Please design the housing of a 32 mm bore air cylinder, 20,000 a year, longer versions to follow. Heights are from its rear face; the front face is at 29.5 mm.

- Piston: 31.9 mm, its seal (33.0 mm before entry) sweeping 8.8 to 18.4.
- Rear cover: 32.94 mm flange at 2.0 to 3.2, 29.94 mm spigot up to 6.5, O-ring at 3.7 to 5.7. Its lip, chamfered 0.2 mm on the tip's outer edge, gets bent outward 30 degrees, to 34 mm.
- Front cover: 33.94 mm rim at 22.6 to 26.4, O-ring at 23.4 to 25.4, then a DIN 472 34 x 1.5 ring.
- Host: 34 mm square, M6 screws from either end or M4 through on 8 mm washers, heads sunk.
- Two G1/8 fittings on one side, 7.5 mm of thread; 4 mm switches beside them.

Proof is 15 bar. Stops push either cover outward with 2.9 kN. Stay within 50 x 58 mm.

Longer versions and straight switch slots both point to an extrusion, so the body is sawn from 6063-T6 stock, bored, drilled, honed and anodised. The fixing square and its 8.2 mm counterbores set 44 mm of width.

A flat side leaves 6 mm to the bore, too little for 7.5 mm of thread, so a 6 mm rib carries the ports. Their holes stop 3 mm outside the 32 mm bore. Drillings of 2 mm go on at 7.1 and 22 mm, between the O-rings and the seal's sweep. The front one opens in a 33.3 mm relief, so the 33.0 mm seal passes it untouched.

A 30 mm collar seats the rear cover. The groove behind it has a leaning flank that meets the bent lip squarely: 2.9 kN on about 36 mm² is 80 MPa. Under the side channels the wall is thinnest at the pressurised front seat, 2.2 mm, which sees 11.6 MPa at proof.

CAD program (FreeCAD, mm):

```python
"""Body."""

import math
import FreeCAD as App
import Part
from FreeCAD import Vector

BORE = 32
STROKE = 5
SIDE = 44
BODY_L = 24.5 + STROKE
CORNER = 1.8                    # flat on each long corner
EDGE_R = 0.3                    # every edge of the section
CORNER_BREAK = 0.7              # turned on the ends of the four corners
RIB_H = 6
RIB_TOP_W = 15
RIB_ROOT_W = 20
CHANNEL_ANGLES = (90, 180, 270)
CHANNEL_W = 19.6                # both sensor channels of a side, under their lips
CHANNEL_MOUTH = 17.4
CHANNEL_DEPTH = 2.8
CHANNEL_LIP = 1.4
DIVIDER = 1.8
SLOT_ANGLE = 30                 # switch slot along each flank of the port rib
SLOT_FLOOR = 19.4
SLOT_SHIFT = 2.1
SLOT_W = 5
SLOT_DEPTH = 4.3
SLOT_NECK = 4.1
MOUNT_PITCH = 34
MOUNT_THREAD = 6
MOUNT_DRILL = 5
MOUNT_THREAD_DEPTH = 14         # from each face
COUNTERBORE_D = 8.2
COUNTERBORE_DEPTH = 5.5
COUNTERBORE_BREAK = 0.2
THREAD_LEAD = 0.3
PORT_THREAD = 9.728
PORT_DRILL = 8.8
PORT_INSET = 7.5
PORT_THREAD_DEPTH = 7.5
PORT_DEPTH = 9
FEED_D = 2                      # drilling from each port to its chamber
REAR_FEED_SHIFT = 0.4           # keeps the rear drilling open behind the retracted piston
PORT_FACE = SIDE / 2 + RIB_H
REAR_PORT_Z = PORT_INSET
FRONT_PORT_Z = BODY_L - PORT_INSET
FEED_ZS = (REAR_PORT_Z - REAR_FEED_SHIFT, FRONT_PORT_Z)
REAR_SEAT_D = 33
FRONT_SEAT_D = 34
MOUTH_LEAD = (0.3, 0.6)         # a side, long: leads the O-rings in
GROOVE_LEAD = (0.2, 0.4)        # leads the front O-ring out of the circlip groove
RELIEF_PLAY = 0.3               # the front drilling opens in a relief this much wider than the fitted piston seal
RELIEF_L = 1.7
BORE_LEAD = 1.2                 # cone from the relief to the bore
RUN_OUT_D = 32.5                # for the hone, at the foot of the bore
RUN_OUT_W = 1.5
COLLAR_D = 30                   # behind the bore: the rear cover lies on this collar and seals in it
COLLAR_L = 2.8
SWAGE_D = 34                    # groove that the rear cover's lip is flared into
SWAGE_W = 1
CLIP_GROOVE_D = 35.7            # groove to DIN 472 for a 34 mm bore
CLIP_GROOVE_W = 1.6
CLIP_GROOVE_LIP = 1.5
COVER_PLAY = 0.06               # on the diameter
REAR_SUNK = 2
REAR_FLANGE_T = 1.2             # solid metal between the lip and the body's collar
LIP_T = 0.8                     # upright lip round the rear cover, rolled outward until its tip bears in the body's groove
LIP_L = 1.1
LIP_FLARE = 30
FRONT_SUNK = 3.1
FLANGE_T = 3.8
LEAD = 0.3                      # lead-in of rims, seats and spigots
PISTON_SEAL_SQUEEZE = 0.25      # at each sealing edge
REAR_SHOULDER_Z = REAR_SUNK + REAR_FLANGE_T
COLLAR_Z = REAR_SHOULDER_Z + COLLAR_L
CLIP_Z = BODY_L - FRONT_SUNK
CLIP_GROOVE_Z = BODY_L - CLIP_GROOVE_LIP - CLIP_GROOVE_W
FRONT_SHOULDER_Z = CLIP_Z - FLANGE_T
RELIEF_Z = FRONT_SHOULDER_Z - RELIEF_L
REAR_RIM_D = REAR_SEAT_D - COVER_PLAY
FITTED_SEAL_D = BORE + 4 * PISTON_SEAL_SQUEEZE   # the piston seal, stretched into its groove
RELIEF_D = FITTED_SEAL_D + RELIEF_PLAY
SEAT_CONE = (FRONT_SEAT_D - RELIEF_D) / 2   # 45 degrees: it centres the front cover, and leaves no step in the piston seal's way
FLARE_SIN, FLARE_COS = math.sin(math.radians(LIP_FLARE)), math.cos(math.radians(LIP_FLARE))
LIP_TIP = (REAR_RIM_D + 2 * LIP_L * FLARE_SIN, -LIP_L * FLARE_COS)
LIP_TIP_INSIDE = (LIP_TIP[0] - 2 * LIP_T * FLARE_COS, LIP_TIP[1] - LIP_T * FLARE_SIN)
SWAGE_EDGE = (LIP_TIP_INSIDE[0], REAR_SUNK + LIP_TIP_INSIDE[1])
SWAGE_Z = SWAGE_EDGE[1] + (SWAGE_D - SWAGE_EDGE[0]) / 2 * FLARE_SIN / FLARE_COS
CORNER_REACH = math.hypot(SIDE / 2, SIDE / 2 - CORNER)

ORIGIN = Vector(0, 0, 0)
Y_AXIS = Vector(0, 1, 0)
Z_AXIS = Vector(0, 0, 1)


def half_section(*points):
    """A face to revolve about Z, from its corners as (diameter, height)."""
    corners = [Vector(d / 2, 0, z) for d, z in points]
    return Part.Face(Part.makePolygon(corners + corners[:1]))


def band(inner, outer, z, width):
    """The section of a plain ring, groove or bore."""
    return half_section((inner, z), (outer, z), (outer, z + width), (inner, z + width))


def prism(*points):
    """A prism as long as the body, from its corners as (x, y)."""
    corners = [Vector(x, y, 0) for x, y in points]
    return Part.Face(Part.makePolygon(corners + corners[:1])).extrude(Vector(0, 0, BODY_L))


def switch_slot(way):
    """The slot on the +y (way 1) or -y (way -1) flank of the port rib: a pocket behind two lips."""
    lip = (SLOT_W - SLOT_NECK) / 2
    side = [(0, SLOT_W / 2), (SLOT_DEPTH, SLOT_W / 2), (SLOT_DEPTH + lip, SLOT_NECK / 2), (2 * SLOT_DEPTH, SLOT_NECK / 2)]
    slot = prism(*[(u, -v) for u, v in side], *reversed(side))
    return slot.translated(Vector(SLOT_FLOOR, -way * SLOT_SHIFT, 0)).rotated(ORIGIN, Z_AXIS, way * SLOT_ANGLE)


def sensor_channel():
    """The channel on the +y half of the +x side, between the divider and its lip."""
    half = SIDE / 2
    floor, lip = half - CHANNEL_DEPTH, half - CHANNEL_LIP
    return prism(
        (floor, DIVIDER / 2), (half, DIVIDER / 2), (half, CHANNEL_MOUTH / 2),
        (lip, CHANNEL_MOUTH / 2), (lip, CHANNEL_W / 2), (floor, CHANNEL_W / 2),
    )


def extrusion():
    """The extruded body, with every edge of its section rounded."""
    half, flat = SIDE / 2, SIDE / 2 - CORNER
    block = prism(
        (half, -flat), (half, -RIB_ROOT_W / 2), (PORT_FACE, -RIB_TOP_W / 2),
        (PORT_FACE, RIB_TOP_W / 2), (half, RIB_ROOT_W / 2), (half, flat),
        (flat, half), (-flat, half), (-half, flat), (-half, -flat), (-flat, -half), (flat, -half),
    )
    channel = sensor_channel()
    for angle in CHANNEL_ANGLES:
        for pocket in (channel, channel.mirror(ORIGIN, Y_AXIS)):
            block = block.cut(pocket.rotated(ORIGIN, Z_AXIS, angle))
    for way in (1, -1):
        block = block.cut(switch_slot(way))
    long_edges = [e for e in block.Edges if abs(e.CenterOfMass.z - BODY_L / 2) < 1e-3]
    return block.makeFillet(EDGE_R, long_edges)


body = extrusion()
inner, outer = 2 * (CORNER_REACH - CORNER_BREAK), 2 * (CORNER_REACH + CORNER_BREAK)
for face, way in ((0, 1), (BODY_L, -1)):
    corner_break = half_section((inner, face), (outer, face), (outer, face + way * 2 * CORNER_BREAK))
    body = body.cut(corner_break.revolve(ORIGIN, Z_AXIS, 360))

# Barrel, with a seat for each cover
barrel = half_section(
    (0, 0), (REAR_SEAT_D + 2 * LEAD, 0), (REAR_SEAT_D, LEAD), (REAR_SEAT_D, REAR_SHOULDER_Z),
    (COLLAR_D + 2 * MOUTH_LEAD[0], REAR_SHOULDER_Z), (COLLAR_D, REAR_SHOULDER_Z + MOUTH_LEAD[1]), (COLLAR_D, COLLAR_Z),
    (BORE, COLLAR_Z), (BORE, RELIEF_Z - BORE_LEAD), (RELIEF_D, RELIEF_Z), (RELIEF_D, FRONT_SHOULDER_Z),
    (FRONT_SEAT_D, FRONT_SHOULDER_Z + SEAT_CONE), (FRONT_SEAT_D, BODY_L - MOUTH_LEAD[1]), (FRONT_SEAT_D + 2 * MOUTH_LEAD[0], BODY_L), (0, BODY_L),
)
swage_groove = half_section(SWAGE_EDGE, (SWAGE_D, SWAGE_Z), (SWAGE_D, SWAGE_Z + SWAGE_W), (SWAGE_EDGE[0], SWAGE_Z + SWAGE_W))
run_out = band(0, RUN_OUT_D, COLLAR_Z, RUN_OUT_W)
clip_groove = band(0, CLIP_GROOVE_D, CLIP_GROOVE_Z, CLIP_GROOVE_W)
groove_lead = half_section(
    (FRONT_SEAT_D, CLIP_GROOVE_Z), (FRONT_SEAT_D + 2 * GROOVE_LEAD[0], CLIP_GROOVE_Z), (FRONT_SEAT_D, CLIP_GROOVE_Z - GROOVE_LEAD[1]),
)
for section in (barrel, swage_groove, run_out, clip_groove, groove_lead):
    body = body.cut(section.revolve(ORIGIN, Z_AXIS, 360)).removeSplitter()

# Mounting holes, alike from both ends
rear_half = [
    (COUNTERBORE_D + 2 * COUNTERBORE_BREAK, 0), (COUNTERBORE_D, COUNTERBORE_BREAK), (COUNTERBORE_D, COUNTERBORE_DEPTH),
    (MOUNT_THREAD + 2 * THREAD_LEAD, COUNTERBORE_DEPTH), (MOUNT_THREAD, COUNTERBORE_DEPTH + THREAD_LEAD),
    (MOUNT_THREAD, MOUNT_THREAD_DEPTH), (MOUNT_DRILL, MOUNT_THREAD_DEPTH),
]
front_half = [(d, BODY_L - z) for d, z in reversed(rear_half)]
mount_hole = half_section((0, 0), *rear_half, *front_half, (0, BODY_L)).revolve(ORIGIN, Z_AXIS, 360)
for x in (-MOUNT_PITCH / 2, MOUNT_PITCH / 2):
    for y in (-MOUNT_PITCH / 2, MOUNT_PITCH / 2):
        body = body.cut(mount_hole.translated(Vector(x, y, 0)))

# Ports, and the drillings that lead on to the two chambers
port = half_section(
    (0, 0), (PORT_THREAD + 2 * THREAD_LEAD, 0), (PORT_THREAD, THREAD_LEAD), (PORT_THREAD, PORT_THREAD_DEPTH),
    (PORT_DRILL, PORT_THREAD_DEPTH), (PORT_DRILL, PORT_DEPTH), (0, PORT_DEPTH),
).revolve(ORIGIN, Z_AXIS, 360)
inward = App.Rotation(Y_AXIS, -90)
for z in (REAR_PORT_Z, FRONT_PORT_Z):
    body = body.cut(port.transformed(App.Placement(Vector(PORT_FACE, 0, z), inward).toMatrix()))
for z in FEED_ZS:
    body = body.cut(Part.makeCylinder(FEED_D / 2, PORT_FACE, Vector(PORT_FACE, 0, z), Vector(-1, 0, 0)))

result = body.removeSplitter()
Part.show(result)
```
